This part takes the shoulder drive's torque, 1,960 Nm at peak, into the welded lower arm of a palletizing robot. Datum is the shoulder axis, with the arm's direction as zero. The arm is a 90 mm square tube that starts 56 mm out; a rolled drum of 152 mm surrounds the axis. On the outside sits a spacer with a 70 mm spigot, nine M12 screws on 120 mm and a 12 mm dowel. An 88 mm urethane ring, 145 mm from the axis, stops the arm at both ends of its swing: it then stands 38 degrees behind the arm, or 160 degrees round, where it presses with about 27 kN. The ring is 44 mm long, so a 20 mm block is welded inside the plate's dog to widen the face that meets it. An 8 mm pin must be able to lock the arm at zero. We need 200 a year.

Torque comes in on a 60 mm radius, so friction under nine screws needs 1,960 / (9 x 0.06 x 0.15) = 24 kN from each, which M12 gives easily. They thread straight into the plate, and its 15 mm of S235 are the thread length.

The plate is a round foot of 98 mm radius at the front, wide enough to be welded to the drum, with a tongue as wide as the tube. The tongue runs to 210 mm and so laps the tube by 154 mm. Laser cutting gives the whole outline; the mounting face and 70 mm bore are cut after welding so that they come out true to the arm.

At the rear a dog grows out of the foot to meet the ring at one end of the swing. With its block it bears on 35 mm of the ring's length. For the other end the edge has a 47 mm hollow that clears the 44 mm radius ring, so that it can lie against the tube's flank. The 8 mm zero hole goes through the dog. A 16 mm hole vents the lapped faces.

The model, in FreeCAD:

```python
"""Drive plate. X runs along the arm; Z = 0 is the face on the tube, and Z points outward.
The outline is laid out as seen from the tube, then mirrored."""

from math import acos, asin, atan2, cos, degrees, dist, pi, radians, sin
import FreeCAD as App
import Part
from FreeCAD import Vector

LEAD = 0.5
SNUG = 0.02
ZERO_D = 8  # the pin through this hole holds the arm at zero, which is upright
LEANS = (-40, 80)
STOP_R = 145
STOP_PAST = 1
RING_D = 88
DOG_LEAN = 38
DOG_REACH = 26
DOG_TIP = 8
DOG_ROOT = (27, 10)
ZERO_AT = (4, 10)
RV_OUT_PCD = 120
TUBE_W = 90
PLATE_T = 15
FOOT_R = 98
FOOT_TO = 210
VENT_AT = 170
VENT_D = 16
ARM_IN = TUBE_W / 2
SPACER_SPIGOT = 70
REAR_FOOT_R, REAR_HOLLOW = 89, (105, 47)  # the foot's radius at the rear, where 98 would strike a rod that runs beside the arm once the ring is pressed in; the hollow's place along the arm, and its radius


def polar(at, reach, angle):
    return (at[0] + reach * cos(radians(angle)), at[1] + reach * sin(radians(angle)))


def circle_of(count, across, start=0):
    return [polar((0, 0), across / 2, start + 360 * k / count) for k in range(count)]


def groups_of_three(across):
    """A cycloidal reducer's output bolts, between its three crankshafts."""
    return [at for aside in (0, -24, 24) for at in circle_of(3, across, 60 + aside)]


O = (0, 0)
ARM_STOP = 90 + LEANS[0] - STOP_PAST - degrees(asin((ARM_IN + RING_D / 2) / STOP_R))
ARM_DOG = ARM_STOP - 90 - LEANS[1] - STOP_PAST
RV_OUT_SCREWS = groups_of_three(RV_OUT_PCD)
RV_OUT_DOWEL = [polar(O, RV_OUT_PCD / 2, 120)]


def belt(*discs):
    """The face inside a belt laid anticlockwise round discs (x, y, r); r = 0 is a corner, r < 0 a hollow."""
    ways = [atan2(b[1] - a[1], b[0] - a[0]) - acos((a[2] - b[2]) / dist(a[:2], b[:2])) for a, b in zip(discs, discs[1:] + discs[:1])]
    edges = []
    for k, (x, y, r) in enumerate(discs):
        come, go, after = ways[k - 1], ways[k], discs[(k + 1) % len(discs)]
        sweep = (go - come) % (2 * pi) if r > 0 else -((come - go) % (2 * pi))
        if r:
            edges.append(Part.Arc(*[Vector(*polar((x, y), r, degrees(come + f * sweep)), 0) for f in (0, 0.5, 1)]).toShape())
        edges.append(Part.LineSegment(Vector(*polar((x, y), r, degrees(go)), 0), Vector(*polar(after, after[2], degrees(go)), 0)).toShape())
    return Part.Face(Part.Wire(edges))


def drill(shape, places, z, d, depth, lead=0):
    """Holes downward from the face at height z."""
    shape = shape.cut([Part.makeCylinder(d / 2, depth, Vector(x, y, z - depth)) for x, y in places])
    if lead:
        shape = shape.cut([Part.makeCone(d / 2, d / 2 + lead, lead, Vector(x, y, z - lead)) for x, y in places])
    return shape


def on_dog(ring_at, along, behind):
    """A point of a stop dog, from where its face first touches the ring: outward along the face, and behind it."""
    return polar(polar(polar(O, STOP_R, ring_at), RING_D / 2 + behind, ring_at - DOG_LEAN - 90), along, ring_at - DOG_LEAN)


def dog(ring_at):
    """The tip of a stop dog and the hollow at its root, as discs; its face looks anticlockwise."""
    return [(*on_dog(ring_at, DOG_REACH - DOG_TIP, DOG_TIP), DOG_TIP), (*on_dog(ring_at, -DOG_ROOT[0], -DOG_ROOT[1]), -DOG_ROOT[1])]


ARM_ZERO = on_dog(ARM_DOG, *ZERO_AT)


def foot_plate_face(*rest):
    """The tongue on the tube, and the front of the foot; rest: the discs that follow, round the back."""
    return belt((FOOT_TO - 6, 6 - ARM_IN, 6), (FOOT_TO - 6, ARM_IN - 6, 6), (118, ARM_IN + 40, -40), (0, 0, FOOT_R), *rest)


face = foot_plate_face(*dog(ARM_DOG), (0, 0, REAR_FOOT_R), (REAR_HOLLOW[0], -ARM_IN - REAR_HOLLOW[1], -REAR_HOLLOW[1]))
p = face.extrude(Vector(0, 0, PLATE_T)).mirror(Vector(0, 0, 0), Vector(0, 1, 0))
p = drill(p, [(ARM_ZERO[0], -ARM_ZERO[1])], PLATE_T, ZERO_D, PLATE_T, LEAD)
p = drill(p, [O], PLATE_T, SPACER_SPIGOT, PLATE_T, LEAD)
p = drill(p, RV_OUT_SCREWS, PLATE_T, 12, PLATE_T)
p = drill(p, RV_OUT_DOWEL, PLATE_T, 12 - SNUG, PLATE_T, LEAD)
p = drill(p, [(VENT_AT, 0)], PLATE_T, VENT_D, PLATE_T)

result = p
Part.show(result)
```
